- Closes the top of a driverless lifting vehicle's shell, 1400 mm square with 30 mm corner chamfers. Positions are from its centre, x lengthwise.
- Below: outer walls all round and two lengthwise girders, inner faces at y ±462.
- The lift is fitted and works through the middle; it needs about 1050 (x) × 920 clear.
- A bellows collar is screwed on from above along a square: M4 screws 539.5 from the centre, at ±170 and ±510 along each side.
- Two flush service lids, 62 × 490, centred at x ±587. Their screw tabs hang under the plate at x ±607, y ±250.
- Laser scanners at (637, 637) and (−637, −637): bodies 62 square, turned 45 degrees, 119 tall with their heads. The heads must see over the plate.
- The lift's skirt comes down to 102 above the plate.
- Light loads only; 30 a year.

One plate does all this best: it squares up the shell and needs no seams between the openings. I laser-cut it from 4.76 mm S235. That thickness gives the collar's M4 screws almost seven turns of thread, so no nuts are needed where nobody can reach.

The middle opening is 1054 × 924 mm. Its long edges line up with the girders' inner faces, so the plate is held right at the edge. Lengthwise, a 27.5 mm strip remains between it and each lid's opening, just enough for the row of collar screws.

The scanners decide two corners. Standing on the plate, they would reach 119 mm up, and the skirt, which comes down to 102, would hide part of their heads. I notch those corners so that the bodies sink below the surface and only the heads show. The lid openings are 1.5 mm larger all round for paint and fitting.

The model, in build123d:

```python
"""Top plate."""

from math import cos, radians, sin
from build123d import *

T5 = 4.76
HALF = 700
CORNER = 30  # chamfer of the upright corners
SEAM = 1.5  # gap round flush covers
WELL = (545, 462)  # half sizes of the room for the lift
TOP_OPENING = 527  # half the length of its opening in the top plate
HATCH_HALF, HATCH_IN, HATCH_OUT = 245, 556, 618
SCANNER_XY = 637
SCANNER_NOTCH = 585
CLAMP_BAR = (25, 5, 1050)
CLAMP_SCREWS = (-510, -170, 170, 510)
LOWER_CLAMP_R = TOP_OPENING + CLAMP_BAR[0] / 2
BOTH = (-1, 1)


def circle_of(diameter, count, start=0, at=(0, 0)):
    turns = [radians(start + 360 * k / count) for k in range(count)]
    return [(at[0] + diameter / 2 * cos(t), at[1] + diameter / 2 * sin(t)) for t in turns]


def quarter(point, k):
    """A point in plan after k quarter turns about the vehicle's centre."""
    x, y = point
    return [(x, y), (-y, x), (-x, -y), (y, -x)][k % 4]


def holes(points, d):
    with Locations(*points):
        Circle(d / 2, mode=Mode.SUBTRACT)


def windows(points, width, height, radius=0):
    with Locations(*points):
        if radius:
            RectangleRounded(width, height, radius, mode=Mode.SUBTRACT)
        else:
            Rectangle(width, height, mode=Mode.SUBTRACT)


CLAMP_HOLES = [quarter((u, -LOWER_CLAMP_R), k) for k in range(4) for u in CLAMP_SCREWS]

far = 2 * SCANNER_XY - 59
with BuildPart() as plate:
    with BuildSketch() as outline:
        Rectangle(2 * HALF, 2 * HALF)
        chamfer(outline.vertices(), CORNER)
        windows([(0, 0)], 2 * TOP_OPENING, 2 * WELL[1], 10)
        windows(circle_of(HATCH_IN + HATCH_OUT, 2), HATCH_OUT - HATCH_IN + 2 * SEAM, 2 * (HATCH_HALF + SEAM), 3)
        for s in BOTH:  # the scanners look out of two corners
            notch = [(SCANNER_NOTCH, HALF), (SCANNER_NOTCH, far - SCANNER_NOTCH), (far - SCANNER_NOTCH, SCANNER_NOTCH), (HALF, SCANNER_NOTCH), (HALF, HALF)]
            Polygon(*[(s * x, s * y) for x, y in notch], align=None, mode=Mode.SUBTRACT)
        holes(CLAMP_HOLES, 4)
    extrude(amount=T5)

result = plate.part
```
